Design the threaded port through which a fuel dip tube enters a double-walled diesel tank.

Heights count from the top of the inner tank's 3 mm steel lid, on which the port stands. The lid has an 18.25 mm hole; a locating plug passes through it into the port's bore, so the bore must match. The outer deck's top face is at 37 mm. Its hole is 45 mm across, and the deck may land up to 4 mm off centre when it is dropped over the port. A loose 3 mm ring then lies on the deck and is welded to deck and port. Its bore will be made to suit you.

The fitting is 1/2 NPT and enters 13.5 mm when wrench tight. Its tube is 13 mm across and will be cut to suit your height. The joint must hold 0.21 bar of air in the leak test, and diesel afterwards. Quantity: 600 a year, two per tank.

This is a thick tube with a taper thread in its upper end, so I turn it from S235 bar, which welds to the lid and the ring without fuss.

The outside is 35 mm. In the 45 mm deck hole that leaves 5 mm all round, more than the 4 mm the deck may be off. The bore is 18.25 mm right through, matching the lid's hole and passing the 13 mm tube.

Height is set by the weld. The ring's top is at 40 mm, and I want the thread above that heat. The thread is 18 mm deep, 4.5 mm more than the fitting enters. With the port 65 mm tall it ends at 47 mm, 7 mm clear of the ring. The 25 mm standing above the ring also leaves room for the torch. About 7 mm of wall remains outside the thread. A 2 mm chamfer on the upper rim leads the deck and the ring on.

CAD program (OpenSCAD, mm):

```openscad
// Small port boss.

$fn = 96;

BOSS_LENGTH = 65;
PORT_THREAD = 20.1;  // the major diameter at its full depth
PORT_OUTSIDE = 35;
PORT_BORE = 18.25;
PORT_DEPTH = 18;
BOSS_CHAMFER = 2;
eps = 0.01;

module boss() {
    difference() {
        union() {
            cylinder(d = PORT_OUTSIDE, h = BOSS_LENGTH - BOSS_CHAMFER);
            translate([0, 0, BOSS_LENGTH - BOSS_CHAMFER])
                cylinder(d1 = PORT_OUTSIDE, d2 = PORT_OUTSIDE - 2 * BOSS_CHAMFER, h = BOSS_CHAMFER);
        }
        translate([0, 0, -eps])
            cylinder(d = PORT_BORE, h = BOSS_LENGTH + 2 * eps);
        translate([0, 0, BOSS_LENGTH - PORT_DEPTH])
            cylinder(d = PORT_THREAD, h = PORT_DEPTH + eps);
    }
}

boss();
```
